- Closes the tail of a linear rail, supports its screw and stops its carriage. 1,000 a year.
- Datums: rail end face, centre plane, mounting face (height 0).
- Rail end: M4 threads 34 mm either side, heights 8 and 30; one 4 mm dowel, 5 mm proud, 34 mm to the right as seen from outside, height 19.
- Rail channel: floor at height 5.5; at least 48 mm wide to height 24, then 49 mm to its top at 37.
- Screw: 16 mm, height 41, in a 10 × 26 × 8 bearing whose outer face is 7 mm outside. It grows lengthwise, and its line varies slightly between rails.
- Carriage stops 40.5 mm inside, on two 4 × 32 mm pins, 12.5 mm either side, height 54. Sleeves on them, 26 mm long, shorten by 6.
- Side covers, 50 mm apart, but 46.4 mm above height 50.8 and 38 mm above 58.3: M3 screws 6 mm inside, height 42.5.
- Dust strip: held at height 61 by two M3 screws, 32 mm apart, 6 mm inside.
- End cap: M3 screws 22 mm either side, height 14; its room is 78.8 mm wide from height 2 to 35.9, then 53.8 mm to 61.4.
- Stall load on the pins: 1.7 kN.

Everything at this end hangs on one piece, so it is milled from a 6061 block in two set-ups on a five-axis mill and anodised. A 7 mm plate bolts to the rail, and a boss reaches 20.5 mm into it to carry pins, covers and strip.

The bearing's bore is 10 mm deep for an 8 mm bearing, which leaves 2 mm free behind it. Outward the bore is open, so the bearing can follow the screw both ways. The screw passes through a 20 mm hole.

The block must follow the screw's line. Its M4 holes are 4.5 mm, and the dowel sits in a slot 5.5 mm long, so it only stops the block turning.

The pins are pressed into 3.98 mm holes, 12 mm deep with flat floors that take the push. They stand 20 mm out, so each sleeve can shorten by 6 mm before steel meets steel.

A stall pushes 1.7 kN at height 54 and tips the block about its lower edge. Each upper screw then takes about 1.5 kN, which an M4 can hold.

The model, in FreeCAD:

```python
"""Tail block."""

import math

import FreeCAD as App
import Part
from FreeCAD import Vector

AXIS_Z = 41
PITCH = {3: 0.5, 4: 0.7, 6: 1.0}
CLEARANCE = {3: 3.4, 4: 4.5}
RUN_OUT = 3  # pitches drilled past a blind thread
DRILL_POINT = 118
LEAD_IN, HOLE_EDGE = 0.5, 0.3
DOWEL_D = 4
DOWEL_SLOT_L = 5.5
DOWEL_SLOT_DEPTH = 7.5
FOOT_W = 82
END_LIFT = 0.4  # of plates and covers, so that only the feet bear on the machine
FIX_Y = 34
END_SCREWS = [(side * FIX_Y, z) for side in (-1, 1) for z in (8, 30)]
END_DOWEL_Z = 19  # one at each end of the rail, in the wall at +y: on the right as seen from outside the tail
BODY_W, BODY_H = 56, 61
SIDE_WALL = 3
OPENING_W = 38
END_INSET = 6
SIDE_SCREW_Z = 42.5
CLAMP_SCREW_Y = 16
BOSS_L, BOSS_Z, BOSS_TAP, SIDE_TAP = 16, 8, 7.5, 6  # the end blocks reach into the channel
LID_T = 4
LID_GAP = 0.5
TAIL_T, TAIL_INSET = 7, 2
TAIL_D = 26
TAIL_W = 8
TAIL_FLOAT = 2
TAIL_CLEAR_D = 20
CAP_W = 57
CAP_H = 63
CAP_LEDGE_H = 37.5
CAP_R = 1.5
CAP_SCREWS = [(side * 22, 14) for side in (-1, 1)]
BUFFER_L = 26
BUFFER_SQUEEZE = 6
STOP_PIN_L = 32
STOPS = [(side * 12.5, 54) for side in (-1, 1)]
STOP_HOLE_D = 3.98  # 4 P7 for the m6 pins, which only their fit holds in
BUFFER_X = BOSS_L + LID_GAP + LID_T  # from the rail's end to this boss's face; it matches the drive end, where a lid stands just clear of a 16 mm boss
STOP_X = BUFFER_X + BUFFER_L - BUFFER_SQUEEZE
STOP_FLOOR_X = STOP_X - STOP_PIN_L


def mirrored(half):
    """The whole outline from its right half, which is listed from the bottom up."""
    return [*half, *[(-a, *rest) for a, *rest in reversed(half)]]


def stepped(low_w, low_h, high_w, high_h, radius, bottom, inner):
    """The section of the module: a wide step below, a narrow body above."""
    return mirrored([(low_w / 2, bottom, radius), (low_w / 2, low_h, radius), (high_w / 2, low_h, inner), (high_w / 2, high_h, radius)])


def section_of(corners):
    """A face at x = 0 through (y, z, radius) corners."""
    points = [Vector(0, y, z) for y, z, _ in corners]
    arcs = []
    for i, corner in enumerate(points):
        radius = corners[i][2]
        back = (points[i - 1] - corner).normalize()
        ahead = (points[(i + 1) % len(points)] - corner).normalize()
        half_angle = back.getAngle(ahead) / 2
        reach = radius / math.tan(half_angle)
        middle = (back + ahead).normalize() * (radius / math.sin(half_angle) - radius)
        arcs.append((corner + back * reach, corner + middle, corner + ahead * reach))
    edges = []
    for i, arc in enumerate(arcs):
        edges.append(Part.Arc(*arc).toShape())
        edges.append(Part.LineSegment(arc[2], arcs[(i + 1) % len(arcs)][0]).toShape())
    return Part.Face(Part.Wire(edges))


def cap_outline(inset, radius):
    """The end cap's rim, or a line so far inside it."""
    return stepped(FOOT_W - 2 * inset, CAP_LEDGE_H - inset, CAP_W - 2 * inset, CAP_H - inset, radius, END_LIFT + inset, CAP_R + inset)


TAIL_OUTLINE = cap_outline(TAIL_INSET, 1.5)
BOSS_HALF, BOSS_TOP_HALF = BODY_W / 2 - SIDE_WALL, OPENING_W / 2 - 0.3
BOSS_OUTLINE = mirrored([(9, BOSS_Z, 5), (BOSS_HALF - 6, AXIS_Z - 15, 5), (BOSS_HALF, SIDE_SCREW_Z - 4, 1), (BOSS_HALF, SIDE_SCREW_Z + 4, 1), (BOSS_TOP_HALF, BODY_H - 5, 6), (BOSS_TOP_HALF, BODY_H, 0.5)])


def turned(*corners):
    """A solid of revolution about z through (diameter, z) corners."""
    points = [Vector(d / 2, 0, z) for d, z in corners]
    profile = Part.Face(Part.makePolygon(points + points[:1]))
    return profile.revolve(Vector(0, 0, 0), Vector(0, 0, 1), 360)


def point_of(d):
    return d / 2 / math.tan(math.radians(DRILL_POINT / 2))


def plain(d, depth, chamfer=0):
    mouth = [(d + 2 * chamfer, 0), (d, -chamfer)] if chamfer else [(d, 0)]
    return turned((0, 0), *mouth, (d, -depth), (0, -depth))


def tapped(size, depth):
    core = size - PITCH[size]
    deep = depth + RUN_OUT * PITCH[size]
    return turned((0, 0), (size, 0), (size, -depth), (core, -depth), (core, -deep), (0, -deep - point_of(core)))


def holes(hole, outward, places):
    """Copies of a hole with their mouths at the places, facing outward."""
    tools = []
    for place in places:
        tool = hole.copy()
        tool.Placement = App.Placement(Vector(*place), App.Rotation(Vector(0, 0, 1), outward))
        tools.append(tool)
    return tools


def boss_holes(way, length):
    """What both end blocks carry: stop pins, strip clamp and side covers. The boss points along way * x."""
    # The pins stand on the flat floors of their holes.
    tools = holes(plain(STOP_HOLE_D, length - STOP_FLOOR_X, HOLE_EDGE), Vector(way, 0, 0), [(way * length, y, z) for y, z in STOPS])
    tools += holes(tapped(3, BOSS_TAP), Vector(0, 0, 1), [(way * END_INSET, side * CLAMP_SCREW_Y, BODY_H) for side in (-1, 1)])
    for side in (-1, 1):
        tools += holes(tapped(3, SIDE_TAP), Vector(0, side, 0), [(way * END_INSET, side * BOSS_HALF, SIDE_SCREW_Z)])
    return tools


def dowel_slot(way):
    """An end block centres itself on the screw's journal, with the carriage run up to it; the dowel in this slot only clocks it."""
    r = DOWEL_D / 2
    a = DOWEL_SLOT_L / 2 - r
    outline = Part.Wire([
        Part.LineSegment(Vector(0, FIX_Y - a, END_DOWEL_Z - r), Vector(0, FIX_Y + a, END_DOWEL_Z - r)).toShape(),
        Part.Arc(Vector(0, FIX_Y + a, END_DOWEL_Z - r), Vector(0, FIX_Y + a + r, END_DOWEL_Z), Vector(0, FIX_Y + a, END_DOWEL_Z + r)).toShape(),
        Part.LineSegment(Vector(0, FIX_Y + a, END_DOWEL_Z + r), Vector(0, FIX_Y - a, END_DOWEL_Z + r)).toShape(),
        Part.Arc(Vector(0, FIX_Y - a, END_DOWEL_Z + r), Vector(0, FIX_Y - a - r, END_DOWEL_Z), Vector(0, FIX_Y - a, END_DOWEL_Z - r)).toShape(),
    ])
    slot = Part.Face(outline).extrude(Vector(-way * DOWEL_SLOT_DEPTH, 0, 0))
    # A 45 degree countersink; only its rim reaches outside the slot.
    rim = r + HOLE_EDGE
    sink = Part.makeCone(rim, 0, rim, Vector(0, FIX_Y, END_DOWEL_Z), Vector(-way, 0, 0))
    return [slot, sink]


outer = Vector(1, 0, 0)
tail = section_of(TAIL_OUTLINE).extrude(Vector(TAIL_T, 0, 0))
boss = section_of(BOSS_OUTLINE).extrude(Vector(-BUFFER_X, 0, 0))
block = tail.fuse(boss).removeSplitter()

bore = turned(
    (0, 0),
    (TAIL_D + 2 * LEAD_IN, 0),
    (TAIL_D, -LEAD_IN),
    (TAIL_D, -TAIL_W - TAIL_FLOAT),
    (TAIL_CLEAR_D, -TAIL_W - TAIL_FLOAT),
    (TAIL_CLEAR_D, -TAIL_T - BUFFER_X),
    (0, -TAIL_T - BUFFER_X),
)
tools = holes(bore, outer, [(TAIL_T, 0, AXIS_Z)])
tools += holes(plain(CLEARANCE[4], TAIL_T), outer, [(TAIL_T, y, z) for y, z in END_SCREWS])
tools += dowel_slot(-1)
tools += holes(plain(3, TAIL_T), outer, [(TAIL_T, y, z) for y, z in CAP_SCREWS])
tools += boss_holes(-1, BUFFER_X)
for tool in tools:
    block = block.cut(tool)

result = block.removeSplitter()
Part.show(result)
```
